- Job: the start key in the top of a toy robot's head. A child slaps it without looking.
- Datum: head centre; x sideways, y to the back, z up.
- Opening in the head's two shells: 49.4 mm wide, from y −14.2 to 12.2, corners about 4 mm. The shells are 1.8 mm thick and meet at y = 0. The head's summit is at z 30.3.
- Switch below: plunger 3.5 mm across, top at (0, −1.3, 20.5), 1.6 N, closes after 1.0 mm and lifts the key again.
- Firm supports for overload: the circuit board's upper edge at z 19, y −6.5 to −5.3; and two ledges of the rear shell at x ±19, z 19, from y 6 backward.
- Load: 110 N from a leaning child. The switch must not take it.
- The key must not come out. It is laid in while the rear shell is off.
- 200,000 a year, in the head's colour.

The key has to move 1 mm lightly and then carry 110 N, so the two jobs get separate features. A central stem, 4 mm across, rests on the plunger. Two ribs at x ±19 end at z 20.2 and land on board and ledges after 1.2 mm, just after the switch has closed; the switch must yield that last 0.2 mm. A tap outside the ribs tilts the key and may not close the switch, which has to be tested.

Flanges 32 mm wide reach 1.4 mm beyond the front and rear edges, under the shells. They keep the key in, and the open rear shell lets it be laid in place.

It is moulded in ABS like a shell: a 1.8 mm face with a 1.6 mm rim. The face is domed, with radii of 118 mm across and 36 mm along, to follow the head and to stiffen the span between the ribs. Spread by a palm, 110 N bends that span with 110·38/8 = 520 N·mm. A point load in the middle doubles it and has to be tested. The span also sags. Face, rims and flanges together have about 145 mm⁴, and ABS has 2200 MPa, so on two ribs alone the palm would bend it by 5·110·38³/(384·2200·145) = 0.25 mm, and a point load by 0.4 mm. The stem stands in the middle and would go that much further into the switch after the ribs have landed, so the switch would take part of the load, which it must not. A third rib, 1.1 mm thick, therefore runs along the board's edge at y −5.9, from one rib to the other and also down to z 20.2, so that the middle lands too. It ends 0.3 mm lower than the plunger's top, so a notch in its middle, 5 mm wide and 0.8 mm high, lets it pass over the plunger when the key is put in from the rear. The stem stands 4.6 mm behind that rib, where the key still spans from ledge to ledge. The rear half has half the palm's load and half the section, so it still sags 0.25 mm between the ledges, 13.4 mm behind the rib, and the stem follows by 0.25·4.6/13.4 = 0.09 mm; a point load there can take it 0.3 mm down. So it has to be tested how much of 110 N on the rear half still reaches the switch. The stem is cored so that it sinks the polished face less. The core is 2.0 mm wide at its top, which leaves a wall of 1.1 mm where the stem meets the face, about 60% of the face's thickness; a core 0.3 mm narrower would leave 1.23 mm, 68%. The two ribs at x ±19 are 1.1 mm thick at the face too, because at 1.34 mm, 75% of its 1.8 mm, they would mark it. The sides have 1° of draft and stand about 0.2 mm inside the opening.

CAD program (CadQuery, mm):

```python
"""Crown key. The key that starts the dance. It rests on the switch's plunger, flanges keep it under the shells, two ribs land on the board and the head's back, and a third on the board's edge."""

import math
import cadquery as cq

WALL, THIN, DRAFT = 1.8, 1.5, 1.0
PLAY = 0.2
FRONT, BACK = -1, 1
SIDES = (1, -1)
HEAD_ROWS = [(0, -34, 30.3, 37, 37.7), (14, -32.6, 29.5, 35.9, 36.3), (27, -28.4, 27.1, 32.8, 32), (34, -25, 24.6, 29.4, 27.6),
             (39, -22, 21.4, 24.6, 23.3), (43, -18.5, 17.5, 18.5, 18.2)]
HEAD_FULL = {FRONT: 2.15, BACK: 1.95}
CROWN_X, CROWN_END, CROWN_CORNER = 24.5, {FRONT: 14, BACK: 12}, 4  # the key in the crown
CROWN_Z, CROWN_Y, CROWN_ACROSS, CROWN_ALONG = 30.4, -1, 118, 36  # its summit and its two radii
KEY_IN, KEY_FLANGE, KEY_RIB_X, KEY_STROKE = 3.4, 1.4, 19, 1
KEY_TRAVEL = KEY_STROKE + PLAY  # the switch closes at the end of its stroke, before the key's ribs land
PLUNGER_Y = -1.3
PLUNGER_Z = 20.5
BOARD_Y, BOARD_T, BOARD_TOP = -6.5, 1.2, 19


def tan(degrees):
    return math.tan(math.radians(degrees))


def evened(rows, count):
    """Rows at even steps, on curves that pass through the given ones and never overshoot them."""
    steps = [math.hypot(b[0] - a[0], max(abs(v - u) for u, v in zip(a[1:], b[1:]))) for a, b in zip(rows, rows[1:])]
    rates = [[(v - u) / h for u, v in zip(a, b)] for a, b, h in zip(rows, rows[1:], steps)]
    slopes = [rates[0], *([2 * p * q / (p + q) if p * q > 0 else 0 for p, q in zip(a, b)] for a, b in zip(rates, rates[1:])), rates[-1]]
    out = []
    for i in range(count):
        s, k = i * sum(steps) / (count - 1), 0
        while k < len(steps) - 1 and s > steps[k]:
            s, k = s - steps[k], k + 1
        t, h = s / steps[k], steps[k]
        out.append([(1 + 2 * t) * (1 - t) ** 2 * a + t * (1 - t) ** 2 * h * p + t * t * (3 - 2 * t) * b + t * t * (t - 1) * h * q
                    for a, b, p, q in zip(rows[k], rows[k + 1], slopes[k], slopes[k + 1])])
    return out


def inset(rows, wall, ways):
    """The rows of the surface that lies wall under the given one. ways: +1 for a size that grows inward, -1 for one that shrinks."""
    out = []
    for k, row in enumerate(rows):
        a, b = rows[max(k - 1, 0)], rows[min(k + 1, len(rows) - 1)]
        out.append([row[0], *(row[i] + way * wall * math.hypot(1, (b[i] - a[i]) / (b[0] - a[0])) for i, way in enumerate(ways, 1))])
    return out


def head_body(side, wall, count=15):
    """The room inside the front or back half of the head, lofted through arches that lean in from the parting for draft."""
    rows = [(-x, *rest) for x, *rest in reversed(HEAD_ROWS[1:])] + HEAD_ROWS
    rows = evened(inset([(*r[:3], r[3 if side == FRONT else 4]) for r in rows], wall, (1, -1, -1)), count)
    full = HEAD_FULL[side]  # 2 is an ellipse, more is squarer
    past, lean, arches = 1.0, tan(1.2), []
    for k, (t, u0, u1, depth) in enumerate(rows):
        tilt = tan(1.5) * (1 - 2 * k / (count - 1))
        mid, half = (u0 + u1) / 2, (u1 - u0) / 2
        points = []
        for angle in range(0, 181, 15):
            c, s = math.cos(math.radians(angle)), math.sin(math.radians(angle))
            r = (abs(c) ** full + abs(s) ** full) ** (-1 / full)
            u = mid + (half - lean * depth * r * s) * r * c
            v = (depth + past) * r * s - past
            points.append(cq.Vector(t + tilt * v, side * v, u))
        ways = [cq.Vector(tilt * way, side * way, -lean) * (depth * math.pi / 12) for way in (1, -1)]
        arch = cq.Edge.makeSpline(points, tangents=ways, parameters=list(range(13)), scale=False)
        arches.append(cq.Wire.assembleEdges([arch, cq.Edge.makeLine(points[-1], points[0])]))
    return cq.Workplane(obj=cq.Solid.makeLoft(arches))


def crown_outline(grow=0.0):
    """The key, seen from above, drawn upright with draft."""
    x, front, back = CROWN_X + grow, -CROWN_END[FRONT] - grow, CROWN_END[BACK] + grow
    right = [(x - 0.4, front), (x, 0), (x - 0.4, back)]
    left = [(-u, v) for u, v in reversed(right)]
    outline = cq.Sketch().polygon([*right, *left, right[0]]).vertices().fillet(CROWN_CORNER + grow)
    return cq.Workplane("XY", origin=(0, 0, 20)).placeSketch(outline).extrude(12, taper=DRAFT)


def crown(depth):
    """What lies depth under the key's face."""
    below = CROWN_ALONG - CROWN_ACROSS
    return (
        cq.Workplane("YZ", origin=(0, CROWN_Y, CROWN_Z - CROWN_ALONG))
        .circle(CROWN_ALONG - depth)
        .revolve(60, (0, below), (1, below))
        .rotate((0, 0, CROWN_Z - CROWN_ACROSS), (0, 1, CROWN_Z - CROWN_ACROSS), -30)
    )


def rib(x, y, width, length):
    """A rib that hangs from the key and narrows on the way down."""
    down = cq.Plane(origin=(x, y, 30), xDir=(1, 0, 0), normal=(0, 0, -1))
    return cq.Workplane(down).rect(width, length).extrude(30 - BOARD_TOP - KEY_TRAVEL, taper=0.55)


key = crown(0).intersect(crown_outline(0.1))
for side in SIDES:
    flange = (
        cq.Workplane("XY", origin=(0, side * (CROWN_END[side] + (KEY_FLANGE + 0.1 - 1) / 2), 20))
        .sketch()
        .rect(32, KEY_FLANGE + 1.1)
        .vertices()
        .fillet(0.5)
        .finalize()
        .extrude(12, taper=DRAFT)
    )
    key = key.union(flange.intersect(head_body(side, WALL + 0.05)))
key = key.cut(crown(KEY_IN))
key = key.cut(crown(WALL).intersect(crown_outline(-THIN)))

ribs = [rib(s * KEY_RIB_X, 0, 2 * 0.57, 18) for s in SIDES]
edge = BOARD_Y + BOARD_T / 2
notch = (
    cq.Workplane("XY", origin=(0, edge, BOARD_TOP))
    .rect(5, 4)
    .extrude(PLUNGER_Z + 0.5 - BOARD_TOP, taper=DRAFT)
)  # passes over the plunger when the key is put in
ribs.append(rib(0, edge, 2 * KEY_RIB_X, 2 * 0.57).cut(notch))  # lands the middle on the board
stem = (
    cq.Workplane("XZ", origin=(0, PLUNGER_Y, 0))
    .polyline([(1.1, PLUNGER_Z), (2, PLUNGER_Z), (2.1, 30), (0, 30), (0, 28.4), (1, 28.4)])
    .close()
    .revolve(360, (0, 0), (0, 1))
)
for part in (*ribs, stem):
    key = key.union(part.intersect(crown(WALL / 2)))

result = key
```
